The moving piece of a box latch: it hangs from a rivet on the lid, swings clockwise into a catch on the body, and must pull the lid down tight.

From the rivet's axis and the seat under the hook:
- rivet 2.5 mm thick, with room for 1.65 to 1.95 mm of hook;
- catch: a 6 mm post centred 12.5 mm below, with a window 2.8 mm high, open to the right and left, up to 2.6 mm above the seat. The bar under the window is 1.5 mm thick;
- the window's upper right edge, which takes the pull: 2.6 mm right, 11 mm below;
- wood surface: 3.8 mm under the seat.

The rivet has 0.05 mm of play, and the screws behind the latch give about 1 mm per 500 N. A pull on the lid puts 50 N on the hook. It must not work loose, yet a thumb must move it with 10 N. No spring. 50,000 a year, indoors.

With no spring, the hook's own shape has to tighten and hold. The prong's inner edge is an arc centred 1.1 mm off the rivet. Against the window's edge that makes a 5.5 degree wedge, which locks at any friction above about 0.1. Its last 8 degrees draw 0.14 mm; less the rivet's play, that gives 0.09 x 500 = 45 N.

The thumb tip is 24 mm out, so closing takes about 45 x 11.3 x 0.3 / 24 = 6.4 N at a friction of 0.2, plus a little at the rivet.

The prong tapers from 2.6 mm to 1.4 mm, to find the window easily. A throat 3.4 mm wide takes the bar below and stops the swing.

Die-cast zinc forms all this at once, 1.8 mm thick at the rivet. The arm's face climbs 3 mm to a 6.5 mm thumb tip, whose underside stands 5.2 mm off the wood. At 50 N the arm sees roughly 100 MPa, about a third of zinc's strength.

The part in CadQuery (millimetres):

```python
"""Hook."""

import cadquery as cq
from math import atan2, cos, degrees, radians, sin, sqrt, tan

KEEPER_DROP, PIVOT_RISE = 5, 7.5  # the post below and the rivet above the joint between body and lid
DRAFT = 2
SLOPE = tan(radians(DRAFT))
HUMP_H = 3.8
SWELL_H = 3
POST_D = 6
WINDOW_W = 3.2
RIVET_HOLE = 2.6
REACH = KEEPER_DROP + PIVOT_RISE
HOOK_T, HOOK_ROUND, EYE_R, BAY_AT = 1.8, 0.5, 3.6, (6.5, -7)
PRONG_ROOT, PRONG_TIP = -60, -125  # angles about the cam's centre
PRONG_OUT, TIP_R = 13.9, 0.7
CAM_OFF = 1.1  # the prong's inner edge is off centre: a self-locking wedge of 5.5 degrees that draws the lid down
THROAT_R, THROAT_AT = 1.7, -75  # meets the post when shut
THUMB_AT, THUMB_D, THUMB_LOW = (0.5, -24), 6.5, 1.4
ARM_BACK, ARM_FRONT = [(7, 0.5), (10.5, -9), (8, -18), (5, -22)], [(4, -18.5)]
CRANK_FROM, CRANK_TO, CRANK_RISE, CRANK_R = -15, -22, 3, 6  # the arm climbs toward the thumb tip
ARCH_Y, ARCH_H = -20, 2.1  # hollow under the arm's neck
BITE_Y = WINDOW_W / 2 - HUMP_H * SLOPE
BITE = cq.Vector(sqrt((POST_D / 2 - (HUMP_H - SWELL_H) * SLOPE) ** 2 - BITE_Y ** 2), BITE_Y - REACH)
CAM_AT = cq.Vector(BITE.y, -BITE.x).normalized() * CAM_OFF
CAM_R = (BITE - CAM_AT).Length


def hole_pin(diameter, height):
    """The die's pin for a cored hole, narrowest at its top."""
    return cq.Workplane("XY").circle(diameter / 2 + height * SLOPE).extrude(height, taper=DRAFT)


def polar(radius, angle):
    return cq.Vector(radius * cos(radians(angle)), radius * sin(radians(angle)))


def center_arc(center, radius, start, size):
    """An arc about a centre, clockwise if its size is negative."""
    return cq.Edge.makeThreePointArc(*[cq.Vector(center) + polar(radius, start + size * part) for part in (0, 0.5, 1)])


def turn(edge, radius, angle):
    """The arc that carries on from an edge's end, to the left if the angle is positive."""
    start, ahead = edge.endPoint(), edge.tangentAt(1)
    chord = polar(2 * radius * sin(radians(abs(angle) / 2)), degrees(atan2(ahead.y, ahead.x)) + angle / 2)
    return cq.Edge.makeTangentArc(start, ahead, start + chord)


def below(line, radius):
    """All that lies under a line seen from the side, as (y, z), with its corners rounded."""
    return (
        cq.Workplane("YZ", origin=(-2 * REACH, 0, 0))
        .polyline([(3 * REACH, -REACH), *line, (-3 * REACH, -REACH)])
        .close()
        .extrude(4 * REACH)
        .edges("|X")
        .filter(lambda edge: abs(edge.Center().y) < 2 * REACH)
        .fillet(radius)
    )


eye = center_arc((0, 0), EYE_R, 80, 205)
cam = center_arc(CAM_AT, CAM_R, PRONG_ROOT, PRONG_TIP - PRONG_ROOT)
bay = cq.Edge.makeSpline(
    [eye.endPoint(), cq.Vector(BAY_AT), cam.startPoint()],
    tangents=[eye.tangentAt(1), cam.tangentAt(0)],
)
tip = turn(cam, TIP_R, 180)
under = cq.Edge.makeTangentArc(tip.endPoint(), tip.tangentAt(1), polar(PRONG_OUT, THROAT_AT))
throat = turn(under, THROAT_R, -115)
thumb = center_arc(THUMB_AT, THUMB_D / 2, 100, 240)
arm_front = cq.Edge.makeSpline(
    [throat.endPoint(), *[cq.Vector(point) for point in ARM_FRONT], thumb.startPoint()],
    tangents=[throat.tangentAt(1), thumb.tangentAt(0)],
)
arm_back = cq.Edge.makeSpline(
    [eye.startPoint(), *[cq.Vector(point) for point in ARM_BACK], thumb.endPoint()],
    tangents=[eye.tangentAt(0) * -1, thumb.tangentAt(1) * -1],
)
outline = cq.Wire.assembleEdges([eye, bay, cam, tip, under, throat, arm_front, thumb, arm_back])

top = [(3 * REACH, HOOK_T), (CRANK_FROM, HOOK_T), (CRANK_TO, HOOK_T + CRANK_RISE), (-3 * REACH, HOOK_T + CRANK_RISE)]
low = [(3 * REACH, 0), (CRANK_FROM, 0), (ARCH_Y, ARCH_H), (CRANK_TO, THUMB_LOW), (-3 * REACH, THUMB_LOW)]

hook = (
    cq.Workplane("XY")
    .add(outline)
    .toPending()
    .extrude(2 * CRANK_RISE, taper=DRAFT)
    .intersect(below(top, CRANK_R).cut(below(low, HOOK_T)))
)
hook = (
    hook.edges("not |X")
    .filter(lambda edge: abs(edge.tangentAt(0.5).z) < 0.9)
    .fillet(HOOK_ROUND)
    .cut(hole_pin(RIVET_HOLE, HOOK_T))
)

result = hook
```
